- Job: the washable wiper of a window cleaning robot. It turns on the glass, scrubs it, and lets suction through to hold the robot.
- Datum: glass at z = 0, heights away from it; radii from the pad's axis.
- It is carried by a plastic ring. The ring's flat underside is at z = 3 mm out to radius 66.5, then curves up at R4 to radius 70.5 at z = 7. Ribs stand on it to z = 11 between radii 61 and 66. The ring has 48 small points, 0.7 mm long, on its underside at radius 61.
- A second pad turns on an axis 148 mm away. The robot's floor is at z = 16.
- Torque up to 2.1 N m at 20 rpm; 3 kPa of suction, with about 1.75 l/s of air through it.
- Wet, dirty glass. The user pulls it off its ring to wash it.
- 100,000 a year.

The pad must wipe, leak only a little air and come off for washing, so it is one closed piece of microfibre cloth, 3 mm thick, formed over a tool shaped like the ring. The middle stays closed: air has to pass the cloth, which keeps dirt out of the fan.

The cloth wraps the ring's edge with a 7 mm outer radius, to 147 mm across. That leaves 1 mm to the neighbouring pad, and soft cloth is what meets the window frame. The hem comes back over the ribs to a 122 mm opening. It must stretch by about 16 % to pass the 141 mm ring, and then it can't slip off. Its top is at z = 14, 2 mm under the floor.

The ring's points carry the torque: 2.1 N m / 61 mm / 48 = 0.7 N each, little enough not to tear the cloth.

The part in build123d (millimetres):

```python
"""Pad."""

from build123d import *

PAD_R = 73.5
PAD_HIGH = 14
CLOTH = 3
HEM_R = 61

r = PAD_HIGH / 2
with BuildPart() as pad:
    with BuildSketch(Plane.XZ):  # the hem round the ring
        with BuildLine():
            for t in (0, CLOTH):
                Line((0, t), (PAD_R - r, t))
                ThreePointArc((PAD_R - r, t), (PAD_R - t, r), (PAD_R - r, PAD_HIGH - t))
                Line((PAD_R - r, PAD_HIGH - t), (HEM_R + t, PAD_HIGH - t))
            Line((0, 0), (0, CLOTH))
            RadiusArc((HEM_R + CLOTH, PAD_HIGH - CLOTH), (HEM_R, PAD_HIGH), CLOTH)
        make_face()
    revolve(axis=Axis.Z)

result = pad.part
```
